Two hands hold a drone's remote by this lower shell. From a datum on the top face, 0.8 mm nearer the user than the middle of the screen (y away from the user, z up), the upper shell is 135 wide and runs from y -35 to 71. Its rim lies at z -19.5, and at z -7 along the sides from y -14 to 60; in the middle of the back, an opening 45 wide for the phone holder raises it to z -14.7 or higher. The circuit board's underside lies at z -14.6, and four 2.2 mm screws pass up through it at (±54, -22.5) and (±27, 62). On the side at x -67.6, a microSD card (11 × 1 mm) enters at y 26, z -15.55 and a USB-C plug at y 11, z -16.25, whose socket reaches 1.6 mm into the wall. A phone holder's slide, 41.2 wide, draws 87 mm out of the back under the board, against a tension spring of about 7 N and 4.2 mm diameter. A cell of 27 × 30 × 10 mm must fit below that slide. We need 100,000 yearly.

The cell has to go under the slide, but a back as deep as that all over would leave no room for the fingers. So the floor stays at z -22.6 in the middle, the grips curve down at both sides to z -39, and a separate hump to z -42.6 takes the cell. The shell is injection moulded in ABS, 1.8 mm thick, with coves of 0.9 mm in its long inside corners.

Two ribs guide the slide with 0.15 mm of play a side and run on to the back wall, so that the slide is still held when it is fully out. A gap in one of them passes the cell's lead. A 3 mm post near the front holds the spring's hook.

Four pillars clamp the board from below, with the screw heads sunk in wells. Ribs along the rim line up the upper shell, and leave it free to move sideways, so that the board's USB socket can enter the wall. One slide in the mould forms both port mouths, flared by 0.5 mm to lead plug and card in.

The model, in CadQuery:

```python
"""Remote lower shell."""

import math
from functools import cache
import cadquery as cq

DRAFT = 1.0
SHUT_OFF = 4  # the lean, in degrees, of the parting at the sides of the phone holder's opening


def lean(height, draft=DRAFT):
    return abs(height) * math.tan(math.radians(draft))


def both(points):
    """Each point and its mirror image across the centre line."""
    return [(s * x, y) for x, y in points for s in (1, -1)]


def rect(x0, x1, y0, y1, z=0, r=0):
    corners = [(x0, y0, z), (x1, y0, z), (x1, y1, z), (x0, y1, z)]
    face = cq.Face.makeFromWires(cq.Wire.makePolygon([cq.Vector(*p) for p in corners], close=True))
    return face.fillet2D(r, face.Vertices()) if r else face


def slab(x0, x1, y0, y1, z0, z1, r=0, draft=DRAFT):
    """A block that has its size at z0 and narrows toward z1."""
    if not draft:
        return cq.Workplane("XY", origin=(x0, y0, z0)).box(x1 - x0, y1 - y0, z1 - z0, centered=False)
    d = lean(z1 - z0, draft)
    ends = [rect(x0, x1, y0, y1, z0, r), rect(x0 + d, x1 - d, y0 + d, y1 - d, z1, r and r - d)]
    return cq.Workplane(obj=cq.Solid.makeLoft([face.outerWire() for face in ends], True))


def post(x, y, z0, z1, d, draft=DRAFT):
    """A boss or core pin that has its diameter at z0 and narrows toward z1."""
    base, up = cq.Vector(x, y, z0), cq.Vector(0, 0, math.copysign(1, z1 - z0))
    if not draft:
        return cq.Workplane(obj=cq.Solid.makeCylinder(d / 2, abs(z1 - z0), base, up))
    return cq.Workplane(obj=cq.Solid.makeCone(d / 2, d / 2 - lean(z1 - z0, draft), abs(z1 - z0), base, up))


def across(points, x0, x1):
    """A side profile (y, z) drawn out from x0 to x1."""
    return cq.Workplane("YZ", origin=(x0, 0, 0)).polyline(points).close().extrude(x1 - x0)


R_WALL, R_HALF, R_FRONT, R_BACK, R_CORNERS = 1.8, 67.6, -35.2, 71, (17, 11)
R_COVE = R_WALL / 2
R_SIDE_SEAM, R_END_SEAM, R_SIDE_PANEL = -7, -19.5, (-14, 60)
R_GRIP = [(R_END_SEAM, 0.25, 0.1, 0.1), (-27, 0.9, 1.2, 2), (-33.5, 3, 4.4, 10), (-37.4, 7, 9, 32), (-39, 11.5, 14.5, 56)]
R_PAN = -22.6
R_HUMP = (20, 27, 67, -42.6)
LEAD_BAY = (-28, 35, 41.4, -28)  # a bay beside the hump, in which the cell's lead passes under the slide
Z_REMOTE_BOARD = -14.6
REMOTE_SCREWS = both([(54, -22.5), (27, 62)])
SEAM_GROOVE, PORT_FLARE = 0.7, 0.5
CARD_Y, USB_Y, Z_PORTS = 26, 11, -16.25
SIDE_STEP = 1.6  # the USB-C socket reaches so far into the wall, and the lower shell slides over it
HOLDER_HALF = 23
SLIDE_HALF = 20.6
RAIL_W = 2.6
Z_DECK = -16.1
GUIDE_Y = -3
GUIDE_PLAY = 0.15
SPRING_Y = (-29, 63)
SPRING_D = 4.2
R_FLOOR = R_PAN + R_WALL


def remote_ring(z, side, front, back, t):
    face = rect(-R_HALF + side + t, R_HALF - side - t, R_FRONT + front + t, R_BACK - back - t, z)
    for end, r in zip(("<Y", ">Y"), R_CORNERS):
        face = face.fillet2D(r - t - 0.3 * side, cq.Workplane(obj=face).vertices(end).vals())
    return face.outerWire()


def remote_below():
    """What belongs to the lower shell: the top wraps down the front and the back, which has an opening for the phone holder."""
    y0, y1 = R_SIDE_PANEL
    sides = across([(-99, -70), (-99, R_END_SEAM), (y0 - 0.7, R_END_SEAM), (y0, R_SIDE_SEAM), (y1, R_SIDE_SEAM), (y1 + 0.7, R_END_SEAM), (120, R_END_SEAM), (120, -70)],
                   -120, 120)
    half = SLIDE_HALF + SIDE_STEP + 0.55
    return sides.union(slab(-half, half, 50, 120, R_END_SEAM, Z_REMOTE_BOARD - 0.1, draft=SHUT_OFF))


@cache
def remote_bottom(t=0.0):
    rows = [(z + t * k, *(v - t * k * k * 0.8 for v in rest)) for (z, *rest), k in zip(R_GRIP, (0, 0.3, 0.7, 0.92, 1))]
    rim = cq.Solid.makeLoft([remote_ring(R_SIDE_SEAM + 1, 0, -0.1, -0.1, t), remote_ring(*rows[0], t)], True)
    tub = cq.Workplane(obj=cq.Solid.makeLoft([remote_ring(*row, t) for row in rows])).union(rim)

    x, z = 26 + 0.4 * t, R_PAN + t
    arch = cq.Workplane("XZ", origin=(0, 100, 0))
    if t == R_WALL:  # inside, the arch is one smooth curve, and a cove runs round its edge
        arch = (
            arch.polyline([(-x - 4.4, z), (x + 4.4, z), (x + 19, z - 20), (-x - 19, z - 20)])
            .close()
            .extrude(160)
            .edges("|Y")
            .edges(">Z")
            .fillet(8.6)
        )
        pan = tub.cut(arch)
        pan = pan.edges(cq.selectors.BoxSelector((-1, -99, z - 0.01), (1, 99, z + 0.01))).fillet(R_COVE)
    else:
        arch = (
            arch.moveTo(-x, z)
            .lineTo(x, z)
            .threePointArc((x + 3.6, z - 0.9), (x + 6.2 + 0.3 * t, z - 3.2))
            .lineTo(x + 19, z - 20)
            .lineTo(-x - 19, z - 20)
            .lineTo(-x - 6.2 - 0.3 * t, z - 3.2)
            .threePointArc((-x - 3.6, z - 0.9), (-x, z))
            .close()
            .extrude(160)
        )
        pan = tub.cut(arch)

    half, y0, y1, low = R_HUMP
    hump = slab(-half + t, half - t, y0 + t, y1 - t, R_PAN + 0.5 + t, low + t, 6 - t, 3)
    whole = pan.union(hump.faces("<Z").edges().fillet(4 - t))
    if not t:  # a cove round the hump
        foot = cq.selectors.BoxSelector((-half - 1, y0 - 1, R_PAN - 0.05), (half + 1, y1 + 1, R_PAN + 0.05))
        whole = whole.edges(foot).fillet(R_COVE)

    x0, y0, y1, low = LEAD_BAY
    return whole.union(slab(x0 + t, -half + 4, y0 - R_WALL + t, y1 + R_WALL - t, R_PAN + 0.4 + t, low + t, 2.6 - t, 3))


def centred(size, y, z0, z1, draft=0, x=0):
    return slab(x - size[0] / 2, x + size[0] / 2, y - size[1] / 2, y + size[1] / 2, z0, z1, draft=draft)


def seam_groove(reach=2):
    """The shadow line along the top of each side panel."""
    return [slab(*sorted((s * (R_HALF - SEAM_GROOVE), s * (R_HALF + reach))), R_SIDE_PANEL[0] - 1, R_SIDE_PANEL[1] + 1, R_SIDE_SEAM - SEAM_GROOVE, 0, draft=0) for s in (1, -1)]


def remote_ports(x0=-R_HALF - 2):
    """The mouths of the microSD socket (card 11 x 1) and of the USB-C socket (8.34 x 2.56)."""
    def mouth_of(y, z, width, height, r):
        rows = [(x0, PORT_FLARE), (-R_HALF + 0.2, PORT_FLARE), (-R_HALF + 0.2 + PORT_FLARE, 0), (-R_HALF + R_WALL + 0.8, 0)]
        wires = []
        for x, more in rows:
            w, h = width / 2 + more, height / 2 + more
            plane = cq.Plane(origin=(x, y, z), xDir=(0, 1, 0), normal=(1, 0, 0))
            wires.append(rect(-w, w, -h, h, 0, r + more).outerWire().moved(plane.location))
        return cq.Workplane(obj=cq.Solid.makeLoft(wires, True))
    return [mouth_of(CARD_Y, Z_PORTS + 0.7, 16, 2, 0.9), mouth_of(USB_Y, Z_PORTS, 10, 3.8, 1.2)]


def seam_ribs():
    """Ribs that rise inside the upper shell's walls and line it up: in front, behind, and on the side away from the ports, where one stops it as it slides toward them."""
    top = R_END_SEAM + 2.4
    rib = slab(-0.6, 0.6, 0, 4.65, R_END_SEAM, -42, draft=-0.5)
    horn = slab(-0.6, 0.6, -2, 5, R_END_SEAM, top).intersect(
        across([(R_WALL + 0.15, R_END_SEAM), (R_WALL + 0.2, top - 0.8), (R_WALL + 0.9, top), (4.6, top), (4.65, R_END_SEAM)], -1, 1))
    places = [*[(x, R_FRONT, 0) for x in (-44, 44)], *[(x, R_BACK, 180) for x in (-54, 54)], (R_HALF, R_SIDE_PANEL[0] - 2.6, 90)]

    def placed(body, x, y, angle):
        return body.rotate((0, 0, 0), (0, 0, 1), angle).translate((x, y, 0))
    return [placed(rib, *place).intersect(remote_bottom(R_WALL / 2)).union(placed(horn, *place)) for place in places]


def make_remote_bottom():
    bottom = remote_bottom().cut(remote_bottom(R_WALL)).intersect(remote_below())
    for tool in [*remote_ports(), *seam_groove()]:
        bottom = bottom.cut(tool)
    # seam ribs, screw pillars, the phone holder's guides and its spring post
    for rib in seam_ribs():
        bottom = bottom.union(rib)
    for x, y in REMOTE_SCREWS:
        bottom = (
            bottom.union(post(x, y, Z_REMOTE_BOARD, -45, 7.4, -0.7).intersect(remote_bottom(R_WALL / 2)))
            .cut(post(x, y, Z_REMOTE_BOARD - 2, -45, 4.8, -0.7))
            .cut(post(x, y, Z_REMOTE_BOARD, Z_REMOTE_BOARD - 2, 2.4, 0))
        )
    bottom = bottom.cut(slab(-HOLDER_HALF, HOLDER_HALF, R_BACK - 3, R_BACK + 1, Z_DECK - 0.3, 0, draft=0))
    bottom = bottom.cut(centred((SPRING_D + 1.8, 8), R_BACK - 1, R_FLOOR, 0, draft=-DRAFT))
    # the guides run on to the back wall, and the floor under the rails too; the cell's lead passes through a gap in one
    inner, end = SLIDE_HALF + GUIDE_PLAY, R_BACK - R_WALL - R_COVE - 0.1
    for s, y0, y1 in ((1, GUIDE_Y, end), (-1, GUIDE_Y, LEAD_BAY[1] - 0.2), (-1, LEAD_BAY[2] + 0.2, end)):
        bottom = bottom.union(slab(*sorted((s * inner, s * (inner + 1.3))), y0, y1, R_FLOOR - 0.3, Z_REMOTE_BOARD, draft=0.7))
    for s in (1, -1):
        bottom = bottom.cut(centred((RAIL_W + 0.6, 4), end + 2, R_FLOOR, 0, draft=-DRAFT, x=s * (SLIDE_HALF - RAIL_W / 2)))
        bottom = bottom.cut(centred((4, 4), end + 2, R_END_SEAM, 0, x=s * (SLIDE_HALF + 1)))
    return bottom.union(post(0, SPRING_Y[0] - 1.48, R_FLOOR - 0.3, Z_REMOTE_BOARD, 3, 0.7))


result = make_remote_bottom()
```
